We need the piece that carries the steered front wheel of a floor scrubber between its two frame rails. Datum: the kingpin axis and the floor.

- Rails: inner faces 460 mm apart, from 436 to 496 mm high.
- Kingpin housing: 110 mm spigot, flange seated at 330 mm, six M8 on a 132 mm circle.
- Steering servo: axis 150 mm to the right, 60 mm spigot, four M6 on a 106 mm circle, same seat.
- Two 10 mm stop pins at 100 mm radius, 97° either side of straight left.
- Four M8 tank bolts pass crosswise through the rails at 466 mm, 90 mm ahead and behind.
- The bumper hangs on four M8 screws from the sides, 50.5 mm ahead, at 356 and 416 mm.
- Two ribs, 8 × 50 mm, will stand across the seat at its front and rear edges.

The wheel brings 3 kN, three times that over kerbs. Moving gear parts reach 321 mm. We build 300 a year.

The wheel's load has to get from a seat at 330 mm up to rails that start at 436 mm. One U of 8 mm S235, laser-cut and bent, does this with no joint but the welds to the rails. It is 459 mm wide outside. At the full 460 mm it would have no play between the rails, and a bent U can easily come out 0.5 mm too wide; at 459 mm it still drops in, and the welds bridge 0.5 mm a side. That leaves 443 mm between its legs, so the ribs' designer is asked to cut them to 442 mm. Its legs reach 488 mm, which gives 52 mm of overlap for welding.

The web's underside is at 322 mm, 1 mm above the gear's moving parts. At 260 mm long, it leaves 134 mm of metal beside the 110 mm hole and two M8 holes. Alone, that section would see 3,000 × 443/4 N mm on 1,430 mm³, or 232 MPa: too much before any kerb. With the two ribs it is about 25 MPa.

8 mm also holds the M8 and M6 threads directly, so no nut has to sit under the web, where the gear turns. Spigot holes have 0.3 mm of play. Threads and the stop-pin holes are finished in a jig, since laser holes are too rough for them.

The part in CadQuery (millimetres):

```python
"""Cradle. x points to the left, y to the rear and z up from the floor; the kingpin axis stands at x = 0, y = 305."""

import math
import cadquery as cq

RAIL_X = (230, 270)

SIDES = (1, -1)
CLEAR = {3: 3.4, 4: 4.5, 5: 5.5, 6: 6.6, 8: 9, 10: 11, 12: 13.5}  # ISO 273, medium
BEND = 1.5  # inside radius of a bend, in thicknesses

RAIL_Z = (436, 496)
TUBE_Z = sum(RAIL_Z) / 2
STEER_Y, CRADLE_Z, CRADLE_T, CRADLE_Y = 305, 322, 8, (175, 435)
CRADLE_X = RAIL_X[0] - 0.5  # play, so that the bent U drops between the rails
BAND_BOLTS = [(y, TUBE_Z) for y in (215, 395)]
STAY_Y = (231, 278)
BUMPER_BOLTS = [(sum(STAY_Y) / 2, z) for z in (356, 416)]
MODULE = 3
GEAR_TEETH = 80
PINION_TEETH = 20
WEB_Z = CRADLE_Z + CRADLE_T
STEER = (0, STEER_Y, CRADLE_Z)
SERVO = (-MODULE * (GEAR_TEETH + PINION_TEETH) / 2, STEER_Y, CRADLE_Z)
STOP_R, STOP_ANGLE = 100, math.radians(97)
WEB_STOPS = [(STOP_R * math.cos(STOP_ANGLE), s * STOP_R * math.sin(STOP_ANGLE)) for s in SIDES]

x = CRADLE_X
top = RAIL_Z[1] - 8
width = CRADLE_Y[1] - CRADLE_Y[0]
middle = sum(CRADLE_Y) / 2

# The bent U
inside = (
    cq.Workplane("XY", origin=(0, middle, WEB_Z))
    .box(2 * (x - CRADLE_T), width, top - WEB_Z, centered=(True, True, False))
    .edges("|Y and <Z")
    .fillet(BEND * CRADLE_T)
)
cradle = (
    cq.Workplane("XY", origin=(0, middle, CRADLE_Z))
    .box(2 * x, width, top - CRADLE_Z, centered=(True, True, False))
    .edges("|Y and <Z")
    .fillet((BEND + 1) * CRADLE_T)
    .cut(inside)
)

# Steering housing and stops in the web
steer_holes = (
    cq.Workplane("XY", origin=STEER)
    .circle(110.3 / 2)
    .polarArray(132 / 2, 30, 360, 6)
    .circle(8 / 2)
    .pushPoints(WEB_STOPS)
    .circle(10 / 2)
    .extrude(CRADLE_T)
)

# Servo in the web
servo_holes = (
    cq.Workplane("XY", origin=SERVO)
    .circle(60.3 / 2)
    .polarArray(106 / 2, 45, 360, 4)
    .circle(6 / 2)
    .extrude(CRADLE_T)
)

# Bolts through both side walls
wall_holes = (
    cq.Workplane("YZ")
    .pushPoints(BAND_BOLTS)
    .circle(CLEAR[8] / 2)
    .pushPoints(BUMPER_BOLTS)
    .circle(8 / 2)
    .extrude(RAIL_X[0], both=True)
)

result = cradle.cut(steer_holes).cut(servo_holes).cut(wall_holes)
```
